Turned by a small gearmotor of 0.015 N·m, this piece throttles oil at up to 160 bar in a knee damper, from fully open to shut within 112°. From the deck downward its 6.00 mm bore is 17 mm deep, with a recess 10.5 mm wide and 1.5 deep at the top; a 4 mm side port crosses the bore at 11.5 mm, and a drain at 1.5 to 2.7 bar leaves at the bottom. Above the deck a 1 mm plate with a 7.9 mm window holds the piece down and stops it by a tooth with two flanks, each in a plane 1.6 mm from the axis, one square to the port and the other 112° anticlockwise from it as seen from the top, and above that come a magnet ring, 3 mm in the bore, from 1.5 to 4 mm, whose field a sensor reads, and a coupling with a 3 mm bore from 4 to 7 mm; 8,000 are needed a year.

The torque is tiny, so pressure must not push the spool sideways. It takes the port's oil on both sides, and a groove at 9.5 mm depth joins them. A second groove, at 7 mm, drains leakage inward before it reaches the O-ring at 4.6 mm.

Oil enters through two opposed 2.5 mm windows and leaves down a 3.3 mm bore. The windows lose the port at about 64°. From there a notch 0.4 mm high meters the flow; cut flat, 2 mm from the axis, it tapers out near 110°. At the 112° stop the opposite window is still 68° away, so it stays shut.

A collar 10 mm across and 1.3 thick is held under the plate, and a flat on the neck meets its tooth. The stem carries the magnet and has a flat for the coupling. Stainless 316 leaves the magnet's field alone. It is turned, milled, ground and hard chromed, for 0.02 mm of play.

The model, in CadQuery:

```python
"""Valve spool."""

import cadquery as cq

EDGE = 0.4


def groove(radius, root, z, width):
    """A square groove in a turned outline, centred on z."""
    return [(radius, z - width / 2), (root, z - width / 2), (root, z + width / 2), (radius, z + width / 2)]


DECK = 46
PORT_Z = 34.5
FEED_D = 3.3
SPOOL_BORE = 6
SPOOL_R, SPOOL_L, SPOOL_SEAL_Z, SPOOL_ROOT = SPOOL_BORE / 2 - 0.02, 16, -4.6, 2.12  # 0.02 of play once plated
SPOOL_COLLAR_R = 5
SPOOL_COLLAR_H = 1.3
STOP_R, STOP_H, STOP_FLAT = 3.75, 1.5, 1.6  # this flat meets a tooth of the retainer at both ends of the travel
SPOOL_MAGNET = (8, 3, 2.5)  # magnetised across
COUPLING_HUB_L = 3
COUPLING_Z = STOP_H + SPOOL_MAGNET[2]
SPOOL_STEM_R, SPOOL_TOP = 1.48, COUPLING_Z + COUPLING_HUB_L - 0.1
WINDOW_D, WINDOW_DROP = 2.5, 0.75  # the windows meet the lower part of the port, and leave it at 64 degrees
WINDOW_Z = PORT_Z - DECK - WINDOW_DROP
NOTCH_W, NOTCH_FLOOR, NOTCH_LAG = 0.4, 2, 22  # from there a tapering notch meters the oil: 0.24 mm2 at 90 degrees from open, and 4 % less for each degree
BALANCE_Z = PORT_Z - DECK + 2  # a groove leads the port's pressure round to the far side, so that the spool floats
LEAK_Z, LEAK_HOLE_D, LEAK_WAY_D = -7, 0.8, 2  # a drained groove keeps that pressure off the O-ring
FEED_END, LEAK_END = WINDOW_Z + 1, LEAK_Z + LEAK_HOLE_D
SPOOL_OUT = [(SPOOL_R - EDGE, -SPOOL_L), (SPOOL_R, EDGE - SPOOL_L), *groove(SPOOL_R, SPOOL_ROOT, BALANCE_Z, 1.2), *groove(SPOOL_R, SPOOL_ROOT, LEAK_Z, 1), *groove(SPOOL_R, SPOOL_ROOT, SPOOL_SEAL_Z, 1.4),
             *groove(SPOOL_R, 2.7, -SPOOL_COLLAR_H - 0.5, 1)[:3], (SPOOL_COLLAR_R, -SPOOL_COLLAR_H), (SPOOL_COLLAR_R, 0), (STOP_R, 0), (STOP_R, STOP_H), (SPOOL_STEM_R, STOP_H),
             (SPOOL_STEM_R, SPOOL_TOP - 0.3), (SPOOL_STEM_R - 0.3, SPOOL_TOP)]
SHAFT_FLAT = 1
SPOOL_FLATS = [(STOP_FLAT, 0), (SHAFT_FLAT, COUPLING_Z)]  # distance from the axis, and the height at which each starts

spool = (
    cq.Workplane("XZ")
    .polyline([(0, -SPOOL_L), *SPOOL_OUT, (0, SPOOL_TOP)])
    .close()
    .revolve(360, (0, 0, 0), (0, 1, 0))
)

feed = cq.Workplane("XY", origin=(0, 0, -SPOOL_L)).circle(FEED_D / 2).extrude(SPOOL_L + FEED_END)
windows = cq.Workplane("XZ", origin=(0, 0, WINDOW_Z)).circle(WINDOW_D / 2).extrude(SPOOL_BORE / 2, both=True)  # two opposed windows
notch = (
    cq.Workplane("XY")
    .box(SPOOL_BORE, SPOOL_R, NOTCH_W, centered=(True, False, True))
    .translate((0, -NOTCH_FLOOR - SPOOL_R, WINDOW_Z))
    .rotate((0, 0, 0), (0, 0, 1), -NOTCH_LAG)
)
leak_way = cq.Workplane("XY", origin=(0, 0, -SPOOL_L)).circle(LEAK_WAY_D / 2).extrude(SPOOL_L + LEAK_END)
leak_hole = cq.Workplane("XZ", origin=(0, 0, LEAK_Z)).circle(LEAK_HOLE_D / 2).extrude(SPOOL_BORE)
spool = spool.cut(feed).cut(windows).cut(notch).cut(leak_way).cut(leak_hole)

for flat, z in SPOOL_FLATS:
    spool = spool.cut(
        cq.Workplane("XY", origin=(0, flat, z)).box(2 * STOP_R, STOP_R, SPOOL_TOP, centered=(True, False, False))
    )

result = spool
```
